We need the ground runner for one side of a spraying drone's landing gear. It joins the feet of a front and a rear leg.

Both feet are round, 25 mm across, and lie on one horizontal axis pointing at each other. Their bends begin 559 mm apart, and each foot is straight for 55 mm. An M4 bolt, square to the axis and 16° off level, crosses each foot 26 mm from its bend. Over each bolt goes a rubber collar, 52 mm across, with a 27 mm bore that must grip the runner.

The aircraft weighs 38 kg full, and a hard landing counts three times. Assume that one runner takes half of that on a stone in mid-span. Wet soil, fertiliser. 1,600 a year.

The two neighbours nearly set the section: the inside must pass a 25 mm foot and the outside must stretch a 27 mm collar. Drawn 6061-T6 tube of 28 × 1.3 mm does both, with a 25.4 mm bore and 1 mm of stretch.

Half the landing load is 38 × 9.81 × 3 / 2 = 560 N. In the middle of the 507 mm between the bolts it bends the tube with 71 N m. The section modulus is about 696 mm³, so the stress is 102 MPa, comfortably below yield.

The tube is sawn to 555 mm, which leaves 2 mm to each bend so that it never bears on the curve. Two 4.5 mm cross holes are drilled in a jig; they lie at the supports, where bending is least. Anodising protects it against fertiliser.

CAD program (FreeCAD, mm):

```python
"""Skid. The origin is the middle of its axis, x runs along it, and z along the bolts, which lie 16° off level on the aircraft."""

import FreeCAD as App
import Part
from FreeCAD import Vector

SIDES = (-1, 1)
DOWN = Vector(0, 0, -1)
CLEAR = {2.5: 2.9, 3: 3.4, 4: 4.5, 5: 5.5, 6: 6.6}

FRONT_KNEE, REAR_KNEE = -283, 276  # where the bends begin, measured along the aircraft; only their distance counts here
SKID_D = 28
SKID_WALL = 1.3
SKID_GAP = 2
COLLAR_INSET = 26
SKID_L = REAR_KNEE - FRONT_KNEE - 2 * SKID_GAP
SKID_HOLES = [
    Part.makeCylinder(CLEAR[4] / 2, 2 * SKID_D, Vector(side * (SKID_L / 2 + SKID_GAP - COLLAR_INSET), 0, SKID_D), DOWN)
    for side in SIDES
]

start = Vector(-SKID_L / 2, 0, 0)
axis = Vector(1, 0, 0)
skid = Part.makeCylinder(SKID_D / 2, SKID_L, start, axis)
skid = skid.cut(Part.makeCylinder(SKID_D / 2 - SKID_WALL, SKID_L, start, axis))
skid = skid.rotated(Vector(0, 0, 0), axis, 90)  # turns the seams clear of the holes
skid = skid.cut(SKID_HOLES)

result = skid
Part.show(result)
```
